- Output shaft of a servo, 2.07 N m at stall, driven at 3.4:1; 30,000 a year.
- Datum: its lower end.
- Pinion 11 mm away: ten teeth, module 0.5, 20 degrees, shift +0.4, from 2.0 to 5.9.
- Room for the wheel is 17.8 mm across. Above 5.9 another wheel comes within 3.5 mm of the axis.
- Lower bearing, 12 mm outside and 3 wide, from 0 to 3.0 on a fixed journal.
- Upper bearing, 6 mm bore, from 9.6 to 12.1.
- Case top at 13.1. Horns above it have the 25-tooth, 5.9 mm spline and an M3 screw.
- Sensor blade, two flats on a 3 mm round shaft: 1.5 +0.02/0 thick, 2.6 between its corners, tip at 4.8; reading error at most 0.6 degrees.
- A 2.5 mm stop pin stands upward, 6 mm from the axis, against 345 N.

At stall the teeth carry 2.07 / 0.0085 = 244 N, about 606 MPa at the roots over 3.5 mm of mesh. That calls for steel with hardened teeth, in one piece with the spline. A headed blank suits the shape: from 17.5 mm bar, about three quarters would become chips.

Thirty-four teeth reach 17.5 mm across and just fit the room. The wheel is 4 mm thick. The lower bearing sits half in it and half in a hub beneath, so it adds 1.5 mm of height instead of 3. Above the wheel the shaft narrows to 6.6 mm, 0.2 mm clear of the neighbouring wheel, then to 6 mm for the upper bearing.

The sensor's slot is 1.51 +/-0.015 mm wide and masked from the zinc, so the blade can turn 0.55 degrees either way at most. It is 4.4 mm long, so it is straight over 2.9 mm, and the blade's corners are 2.6 mm apart. A 3.8 mm slot is straight over only 2.3 mm: at the corners its round ends are 0.01 to 0.05 mm too narrow for the blade. The blade's fit in the slot is still to be tested.

The stop pin's hole is 2.1 mm deep, leaving 0.4 mm above the bearing pocket. A 5.3 mm neck below the spline gives the broach its run-out.

CAD program (FreeCAD, mm):

```python
"""Output gear."""

import FreeCAD as App
import Part
from FreeCAD import Vector
from math import acos, copysign, cos, pi, radians, sin, tan

HEIGHT = 36.5
WALL = 1.2
LEAD_IN = 0.3
FLOOR_Z = 20.3  # underside of the deck's floor
BLADE_T = 1.5
UPPER_BEARING = dict(bore=6, outer=10, width=2.5, inner_land=7.0, outer_land=9.0)  # static rating 218 N
LOWER_BEARING = dict(bore=6, outer=12, width=3, inner_land=7.7, outer_land=10.3)  # static rating 295 N
PRESSURE_ANGLE, ROOT_ROUND = 20, 0.3  # the roots are round to this height, in modules
PLATED = 0.045
OUTPUT_WHEEL = dict(module=0.5, count=34, shift=-0.4, thinned=PLATED, topped=0.1)
WHEEL_1_T, WHEEL_2_T, WHEEL_3_T, OUTPUT_T = 1.0, 1.5, 3.2, 4.0
GEAR_GAP, END_PLAY = 0.5, 0.2  # between the gears' wheels, and of the gears on their pins
OUTPUT_GAP = 0.4
PINION_1_L = WHEEL_2_T + 2 * GEAR_GAP
PINION_3_L = 3.9
LIGHT_PRESS = 0.01
BUSH_PROUD = 0.3
DECK_FLANGE_T = 0.4
GEAR_1_Z = FLOOR_Z + WALL + DECK_FLANGE_T
GEAR_2_Z = GEAR_1_Z + WHEEL_1_T + GEAR_GAP
GEAR_3_Z = GEAR_1_Z + WHEEL_1_T + PINION_1_L
GEAR_3_TOP = GEAR_3_Z + PINION_3_L + WHEEL_3_T
OUTPUT_Z, OUTPUT_TOP = GEAR_2_Z, GEAR_3_Z + PINION_3_L - OUTPUT_GAP  # the end of the output's hub, and its wheel's upper face
BUSH_Z = GEAR_3_TOP + END_PLAY  # thrust faces of the cover's bushes
UPPER_Z = BUSH_Z + BUSH_PROUD  # underside of the upper bearing and of the cover's bosses
SPLINE_TEETH, SPLINE_D, SPLINE_ROOT_D, SPLINE_LAND, SPLINE_L, SPLINE_EDGE = 25, 5.9, 5.34, 0.08, 4.2, 0.4
HORN_THREAD, HORN_THREAD_L, HORN_HOLE_L, HORN_SINK = 3.0, 5.0, 7.0, 0.25
OUTPUT_L, WHEEL_TOP = HEIGHT + SPLINE_L - OUTPUT_Z, OUTPUT_TOP - OUTPUT_Z
SPLINE_NECK_D, SPLINE_NECK_L = 5.3, 0.6  # the broach's run-out, inside the cover's boss
HUB_D, HUB_L = 14.6, WHEEL_TOP - OUTPUT_T
COLLAR_D, COLLAR_R, RELIEF_D, RELIEF, POCKET_EDGE = 6.6, 0.4, 8.5, 0.2, 0.3
JOURNAL_D, POCKET_D = UPPER_BEARING["bore"] - 0.005, LOWER_BEARING["outer"] - LIGHT_PRESS  # h5, a push fit, and N6
SLOT_W, SLOT_L, SLOT_DEPTH = BLADE_T + 0.01, 4.4, 2.0  # the sensor's blade is snug between its straight sides, and slips along it under end thrust
STOP_PIN_D = 2.5
STOP_PIN_R = 6.0
STOP_PIN_DEPTH = 2.1


def polar(radius, angle, z=0):
    return Vector(radius * cos(angle), radius * sin(angle), z)


def tip_d(teeth):
    return teeth["module"] * (teeth["count"] + 2 + 2 * teeth["shift"]) - teeth["topped"]


def gear_face(teeth, z):
    """Involute teeth at height z, the first on +X."""
    module, count, shift, thinned = teeth["module"], teeth["count"], teeth["shift"], teeth["thinned"]
    pitch_r, angle = module * count / 2, radians(PRESSURE_ANGLE)
    base_r, root_r, tip_r = pitch_r * cos(angle), pitch_r + (shift - 1.25) * module, tip_d(teeth) / 2
    foot_r = root_r + ROOT_ROUND * module
    middle_r = (base_r + tip_r) / 2

    def involute(a):
        return tan(a) - a

    def half(r):
        return ((pi / 2 + 2 * shift * tan(angle)) / count - thinned / (2 * pitch_r)
                + involute(angle) - involute(acos(min(base_r / r, 1))))

    edges, step = [], 2 * pi / count
    for k in range(count):
        at = k * step
        foot_1, start_1, middle_1, tip_1 = [polar(r, at - half(r), z) for r in (foot_r, base_r, middle_r, tip_r)]
        foot_2, start_2, middle_2, tip_2 = [polar(r, at + half(r), z) for r in (foot_r, base_r, middle_r, tip_r)]
        next_foot = polar(foot_r, at + step - half(foot_r), z)
        edges += [
            Part.LineSegment(foot_1, start_1).toShape(),
            Part.Arc(start_1, middle_1, tip_1).toShape(),
            Part.Arc(tip_1, polar(tip_r, at, z), tip_2).toShape(),
            Part.Arc(tip_2, middle_2, start_2).toShape(),
            Part.LineSegment(start_2, foot_2).toShape(),
            Part.Arc(foot_2, polar(root_r, at + step / 2, z), next_foot).toShape(),
        ]
    return Part.Face(Part.Wire(edges))


def hole(d, mouth, end, x=0, lead_in=0):
    """The tool for a hole from height mouth to height end, with a lead-in chamfer at its mouth."""
    base, direction = Vector(x, 0, mouth), Vector(0, 0, copysign(1, end - mouth))
    tool = Part.makeCylinder(d / 2, abs(end - mouth), base, direction)
    if lead_in:
        tool = tool.fuse(Part.makeCone(d / 2 + lead_in, d / 2 - lead_in / 2, 1.5 * lead_in, base, direction))
    return tool


def turned(points):
    """A round piece, from the (diameter, height) pairs of its half section."""
    corners = [Vector(d / 2, 0, z) for d, z in points]
    return Part.Face(Part.makePolygon(corners + corners[:1])).revolve(Vector(0, 0, 0), Vector(0, 0, 1), 360)


def output_section():
    """The turned outside of the output gear without its wheel, from the spline's end down to the hub."""
    collar, neck = UPPER_Z - OUTPUT_Z, OUTPUT_L - SPLINE_L - SPLINE_NECK_L
    return [(SPLINE_D - 2 * SPLINE_EDGE, OUTPUT_L), (SPLINE_D, OUTPUT_L - SPLINE_EDGE), (SPLINE_D, OUTPUT_L - SPLINE_L),
            (SPLINE_NECK_D, OUTPUT_L - SPLINE_L), (SPLINE_NECK_D, neck), (SPLINE_D, neck), (JOURNAL_D, neck - LEAD_IN),
            (JOURNAL_D, collar), (COLLAR_D, collar), (COLLAR_D, HUB_L), (HUB_D, HUB_L), (HUB_D, 0)]


def spline_outline(z):
    """The corners of the serration: straight flanks between equal lands at crest and root."""
    step, land = 2 * pi / SPLINE_TEETH, 2 * SPLINE_LAND / (SPLINE_D + SPLINE_ROOT_D)
    return [polar(d / 2, (k + turn) * step + side * land, z) for k in range(SPLINE_TEETH) for d, turn in ((SPLINE_D - 0.01, 0), (SPLINE_ROOT_D, 0.5)) for side in (-1, 1)]


def slot(length, width, z, depth):
    """A round-ended slot along X, from height z up."""
    r, end = width / 2, length / 2
    x = end - r
    a, b, c, d = Vector(-x, -r, z), Vector(x, -r, z), Vector(x, r, z), Vector(-x, r, z)
    outline = Part.Wire([
        Part.LineSegment(a, b).toShape(),
        Part.Arc(b, Vector(end, 0, z), c).toShape(),
        Part.LineSegment(c, d).toShape(),
        Part.Arc(d, Vector(-end, 0, z), a).toShape(),
    ])
    return Part.Face(outline).extrude(Vector(0, 0, depth))


pocket = LOWER_BEARING["width"]
gear = turned([(0, OUTPUT_L), *output_section(), (0, 0)])
wheel = gear_face(OUTPUT_WHEEL, HUB_L).extrude(Vector(0, 0, OUTPUT_T))
gear = gear.fuse(wheel).removeSplitter()
collar_foot = [e for e in gear.Edges if abs(e.CenterOfMass.z - WHEEL_TOP) < 0.01 and abs(e.Length - pi * COLLAR_D) < 0.01]
gear = gear.makeFillet(COLLAR_R, collar_foot)

corners = spline_outline(OUTPUT_L - SPLINE_L)
spline = Part.Face(Part.makePolygon(corners + corners[:1])).extrude(Vector(0, 0, SPLINE_L))
gear = gear.cut(Part.makeCylinder(SPLINE_D, SPLINE_L, Vector(0, 0, OUTPUT_L - SPLINE_L)).cut(spline))
gear = gear.cut(hole(HORN_THREAD, OUTPUT_L, OUTPUT_L - HORN_THREAD_L, lead_in=HORN_SINK))
gear = gear.cut(hole(HORN_THREAD - 0.5, OUTPUT_L, OUTPUT_L - HORN_HOLE_L))

# the lower bearing's pocket, the sensor's slot with its lead-in, and the stop pin's hole
gear = gear.cut(hole(POCKET_D, 0, pocket, lead_in=POCKET_EDGE))
gear = gear.cut(hole(RELIEF_D, pocket, pocket + RELIEF))
gear = gear.cut(slot(SLOT_L, SLOT_W, pocket + RELIEF, SLOT_DEPTH))
slot_mouth = [e for e in gear.Edges if abs(e.CenterOfMass.z - pocket - RELIEF) < 0.01 and e.Length < SLOT_L]
gear = gear.makeChamfer(LEAD_IN, slot_mouth)
gear = gear.cut(hole(STOP_PIN_D, WHEEL_TOP, WHEEL_TOP - STOP_PIN_DEPTH, x=STOP_PIN_R))

result = gear
Part.show(result)
```
